- Two in each toy helicopter, one per rotor: 400,000 a year.
- Carries two folding blades and turns them about their span as a stabiliser bar commands.
- Datum: mast centre, x along the blades, z up; sizes in mm.
- Hub: nylon trunnions, 1.4 across, on the x axis from 3.35 to 4.6 out. The hub's body passes through: 3.8 across with 10.5 degrees of turn each way on one rotor, 3.1 across with 16.7 on the other.
- Blades: eyes 5.8 across, 1.4 thick, bore 3.2, pivoting at x = ±12.5. They must fold back by 100 degrees either way. Each pulls outward with up to 3 N.
- Cap: a flat plate that closes the assembly from above at z = 0.8. Four 1.2 screws come through it at x = ±6.6 and ±12.5 and reach down to z = −1.9. Round the outer two it has recesses, 3.2 across and 0.3 deep.
- Links: snap sockets for 2.0 balls, at y = ±7.7, z = 0.

Everything has to drop in from above before the cap closes, so the piece is a tray that moulds with a plain two-part tool. ABS keeps its size in damp air, which the balls need in order to snap and stay on.

A window of 6.6 × 5.2 mm lets the hub lean through. At the worst the hub needs 2.3 mm each side of the centre, and the window gives 2.6. The trunnions lie in beds 1.6 mm wide, open at the top.

The floor plate is 1.3 mm thick. On it stand two 3 mm posts on which the blades turn, with 1.6 mm of height for the 1.4 mm eyes. The posts go 0.3 mm further, into the cap's recesses, so the blades' pull is shared by plate and cap and not left to the screws. Between the posts the block narrows to rounded 3 mm ends, which lets the blades fold far back.

Each ball stands on a stalk that widens from 1.2 mm to 3 × 1.5 mm at its root. The tool parts through the balls' middle.

CAD program (CadQuery, mm):

```python
"""Blade holder."""

import cadquery as cq

PILOT = 0.95
STUD_R = 7.7
BALL_D = 2
NECK_D = 1.2
STALK = (3, 1.5)
HOLDER_W, HOLDER_L, HOLDER_END, HOLDER_T, FORK = 8, 14, 6, 1.3, 1.6
BLADE_PIN_R, CAP_SCREW_R, POST_D, POST_SPIGOT = 12.5, 6.6, 3, 0.3
HOLDER_WINDOW = (6.6, 5.2)
HOLDER_PIN = 1.4
HOLDER_PIN_R = 4.6


def ball_stud(start, heading):
    """A ball on a stalk that widens to its root."""
    stalk = (
        cq.Workplane("YZ", origin=(start, 0, 0))
        .ellipse(STALK[0] / 2, STALK[1] / 2)
        .workplane(offset=STUD_R - 0.7 - start)
        .circle(NECK_D / 2)
        .loft()
    )
    ball = cq.Workplane("YZ", origin=(STUD_R, 0, 0)).sphere(BALL_D / 2)
    return stalk.union(ball).rotate((0, 0, 0), (0, 0, 1), heading)


HOLDER_SCREWS = [(way * r, 0) for r in (CAP_SCREW_R, BLADE_PIN_R) for way in (1, -1)]
CAP_TOP = FORK / 2 + HOLDER_T


def make_blade_holder():
    plate = (
        cq.Workplane("XY", origin=(0, 0, -CAP_TOP))
        .slot2D(2 * BLADE_PIN_R + HOLDER_END, HOLDER_END)
        .extrude(HOLDER_T)
    )
    fork_plane = cq.Workplane("XY", origin=(0, 0, -FORK / 2))
    bosses = fork_plane.slot2D(2 * CAP_SCREW_R + POST_D, POST_D).extrude(FORK)
    # the blades turn on these posts
    posts = fork_plane.pushPoints(HOLDER_SCREWS[2:]).circle(POST_D / 2).extrude(FORK + POST_SPIGOT)

    holder = (
        cq.Workplane("XY", origin=(0, 0, -CAP_TOP))
        .rect(HOLDER_L, HOLDER_W)
        .extrude(HOLDER_T + FORK)
        .edges("|Z")
        .fillet(0.6)
        .union(plate)
        .union(bosses)
        .union(posts)
        .faces(">Z")
        .edges()
        .chamfer(0.2)
    )
    for heading in (90, -90):
        holder = holder.union(ball_stud(HOLDER_W / 2 - 0.1, heading))

    # beds of the trunnions
    beds = (
        cq.Workplane("YZ")
        .center(0, 1)
        .slot2D(2 + HOLDER_PIN + 0.2, HOLDER_PIN + 0.2, 90)
        .extrude(HOLDER_PIN_R + 0.3, both=True)
    )
    screws = cq.Workplane("XY").pushPoints(HOLDER_SCREWS).circle(PILOT / 2).extrude(5, both=True)
    return holder.cut(cq.Workplane("XY").box(*HOLDER_WINDOW, 10)).cut(beds).cut(screws)


result = make_blade_holder()
```
